This piece joins a robot arm to the output of its first joint, and lets the whole arm be taken off there. Heights count from the output flange's face. The flange is 56 mm across, with six M4 threads on a 46 circle and a 3 mm dowel at 23 from the axis, midway between two of the threads. The fixed housing ends 4 below the face. The arm's casting, 88 across, stops at 17 and sends down a spigot 75.96 across, 10.8 long and bored 58, with six radial M4 threads at 11.5, 60 degrees apart, one of them in line with the dowel. A cable socket sits on the axis, put in from below: flange 24 x 1.5, body 19.8. The joint gives 113 N m at peak and 144 in an emergency stop, with 90 N m of tilt. Make 200 a year.

The arm must come off without reaching into it, so its spigot is held from outside by six radial countersunk M4 screws. In a stop each takes 144 / 0.038 / 6 = 632 N round the axis, and the tilt adds up to 4 x 90 / (6 x 0.076) = 789 N along it: about 1 kN together, little for an M4 of class 12.9.

I turn the collar from 6061 bar, drill it, and countersink the radial holes in a jig. It is 88 mm outside, flush with the arm, and bored 76, which leaves a 6 mm wall for the screws' heads. A recess 3 deep centres it on the flange with 0.04 of play, and its rim still clears the fixed housing by 1 mm. The floor is 6 thick, and the six M4 heads on it reach 53 across, inside the spigot's 58 bore. A counterbore of 24.2 x 1.5 below traps the cable socket against the flange, so the socket needs no nut.

The model, in CadQuery:

```python
"""Collar 20."""

import math
import cadquery as cq

CLEAR = 4.5  # for M4
SUNK_HEAD = 2.24  # ISO 10642, in diameters
EDGE = 0.3
SLIP = 0.04  # play of a pilot
SNUG = 0.02  # play of an output flange's dowel
COLLAR_WAY = 20
COLLAR_SOCKET = (24, 1.5)

pilot = 3
band, screws, flange = 88, 6, 56
out_circle = flange - 10
floor, depth, bore = 6, 11, 76


def polar(radius, angle):
    return radius * math.cos(math.radians(angle)), radius * math.sin(math.radians(angle))


def radial(angle, diameter, z):
    """A workplane on a cylinder about Z, looking outward."""
    return cq.Workplane(cq.Plane(origin=(*polar(diameter / 2, angle), z), xDir=(0, 0, -1), normal=(*polar(1, angle), 0)))


wide, thick = COLLAR_SOCKET
inner, outer, wall = (flange + SLIP) / 2, band / 2, bore / 2
top = floor + depth

collar = (
    cq.Workplane("XZ")
    .polyline([
        (inner, -pilot + EDGE), (inner + EDGE, -pilot),
        (outer - EDGE, -pilot), (outer, -pilot + EDGE),
        (outer, top),
        (wall + EDGE, top), (wall, top - EDGE),
        (wall, floor),
        (COLLAR_WAY / 2, floor),
        (COLLAR_WAY / 2, thick), ((wide + 0.2) / 2, thick), ((wide + 0.2) / 2, 0),  # J1's collar clamps the bus's socket
        (inner, 0),
    ])
    .close()
    .revolve(360, (0, 0, 0), (0, 1, 0))
)

seat = cq.Workplane("XY", origin=(0, 0, floor))
collar = collar.copyWorkplane(seat).polarArray(out_circle / 2, 90 - 180 / screws, 360, screws).hole(CLEAR, floor)
collar = collar.copyWorkplane(seat).pushPoints([(0, out_circle / 2)]).hole(3 + SNUG, floor)

# radial countersunk screws, about the collar's floor
for k in range(screws):
    face = radial(360 * (k + 0.5) / screws, band, floor + depth / 2)
    collar = collar.copyWorkplane(face).pushPoints([(0, 0)]).cskHole(CLEAR, SUNK_HEAD * 4, 90, (band - bore) / 2 + 1)

result = collar
```
